A narrow toy motorcycle tips sideways on its rollers. On its right side a slim stabiliser must carry a small bead that rolls on the floor.

Datum in mm: rear wheel centre, 42 above the floor. u runs toward the toy's front, v up, w outward from the toy's middle plane.

- Fixing: a 1.7 screw with a 5 mm washer at u 22.6, v −18.2, on a flat seat at w 11.5. Next to it, at u 24.6, v −15, is a slot 1 mm wide that can stop rotation.
- Bead: 6 mm ball with a 1.3 hole, axis along w, centre at u 31, v −39, w 42.6. It turns freely and must not come off.
- The way out passes through the wheel's ring, inside radius 35 up to w 18.
- Worst load: 1.5 N upward at the bead. It must spring back.
- No loose end may catch a child's finger.
- 100,000 a year.

Springing back under load points to spring wire, and the 1 mm slot and 1.3 mm bead hole both accept 0.9 mm. Stainless 301 needs no plating. A wire former makes every bend at one radius, 1.8 mm, so one tool is enough.

The wire starts as an open hook round the screw, where the washer clamps it. It then runs up through the slot, which stops it turning, and out through the ring. From a knee at w 35.5 it drops to the bead.

At 1.5 N, with the bead 31 mm from the hook, the bending moment is 47 N mm. A 0.9 mm wire has a section modulus of 0.072 mm³, so the stress is about 650 MPa, roughly half the strength of hard-drawn 301.

The last two bends are made after the bead is threaded on. They close a loop round it and bring the wire's end back to within about 1.4 mm of the leg, pointing at it, so it does not stick out.

The model, in CadQuery:

```python
"""Right outrigger, drawn from the rear wheel's centre: x runs toward the toy's rear (minus u), y down (minus v), z outward (w)."""

from math import tan
import cadquery as cq

ROTOR_Z = 42
EYE_U, EYE_V, EYE_W, EYE_R = -22.6, -18.2, 11.5, 2
WIRE_D = 0.9
WIRE_BEND = 1.8
BEAD_D = 6
BEAD_U, BEAD_W, KNEE_V, KNEE_W = -31, 42.6, -15, 35.5


def outrigger_corners(hand):
    """The corners of the wire, from the eye under the screw to the loop round the bead; the last two bends are made once the bead is on."""
    w, axis, half = EYE_W + WIRE_D / 2, BEAD_D / 2 - ROTOR_Z, BEAD_D / 2 + WIRE_BEND
    eye = [(EYE_U + EYE_R, EYE_V + 2, w), (EYE_U + EYE_R, EYE_V - EYE_R, w), (EYE_U - EYE_R, EYE_V - EYE_R, w), (EYE_U - EYE_R, EYE_V + 6.6, w)]
    loop = [(KNEE_V, KNEE_W), (axis + 4.4, BEAD_W + half), (axis, BEAD_W + half), (axis, BEAD_W - half), (axis + 4.2, BEAD_W - half), (axis + 7.8, BEAD_W + 0.6)]
    return [cq.Vector(u, hand * v, w) for u, v, w in eye + [(BEAD_U, v, w) for v, w in loop]]


def bent(corners, radius):
    """A wire's centre line: straights joined by bends of one radius."""
    edges, start = [], corners[0]
    for a, b, c in zip(corners, corners[1:], corners[2:]):
        into, out = (b - a).normalized(), (c - b).normalized()
        reach = radius * tan(into.getAngle(out) / 2)
        edges += [cq.Edge.makeLine(start, b - into * reach), cq.Edge.makeTangentArc(b - into * reach, into, b + out * reach)]
        start = b + out * reach
    return cq.Wire.assembleEdges([*edges, cq.Edge.makeLine(start, corners[-1])])


corners = outrigger_corners(-1)
path = bent(corners, WIRE_BEND)

result = (
    cq.Workplane(cq.Plane(origin=corners[0], xDir=(1, 0, 0), normal=corners[1] - corners[0]))
    .circle(WIRE_D / 2)
    .sweep(path)
)
```
